To tighten its drive chain, a carrier's motor and gearbox are lifted on their mounting plate by two M6 screws, which push down on a fixed steel edge. This part holds one screw on the plate's top edge. The plate is 4.76 mm thick, and the screw's axis lies 3.5 mm behind its rear face, directly over the fixed edge, which is 5 mm below the plate's top. The drive weighs about 10 kg; allow 500 N on each screw while the chain is drawn tight. Along the plate, a rising part of the fixed frame leaves 13 mm on one side of the axis. Yearly need: 800.

The screw pushes beside the plate, not through it, so the lug must overhang and still give a good thread. I make it a 20 mm square of 9.53 mm S355, laser-cut, tapped M6 through the middle and welded to the plate's top edge.

The thickness gives 9.5 mm of thread, more than one and a half diameters, so the screw can be turned under load many times. From the axis to the middle of the plate is 5.9 mm, and 500 N there twists the weld with only 3 N·m. In front the seam runs the full 20 mm. At the rear the screw passes only 0.5 mm from the plate, and a bead there would block it. So the rear is welded only over the outer 5 mm at each end, with 3 mm fillets, and the middle 10 mm stays bare. Levered about the plate's front face, 500 N pulls on these two short beads with 870 N, about 41 MPa in their 2.1 mm throats, which is little for S355.

The square reaches 10 mm each way. That covers the plate's full thickness on one side and clears the rising frame by 3 mm. Corners are rounded to 3 mm for the hands that reach in. Being symmetrical, it can't be welded on the wrong way round.

The model, in CadQuery:

```python
"""Jack lug."""

import cadquery as cq

THICK_PLATE = 9.53
JACK_LUG = 20

result = (
    cq.Workplane("XY")
    .box(JACK_LUG, JACK_LUG, THICK_PLATE, centered=(True, True, False))
    .edges("|Z")
    .fillet(3)
    .faces(">Z")
    .workplane()
    .hole(6)
)
```
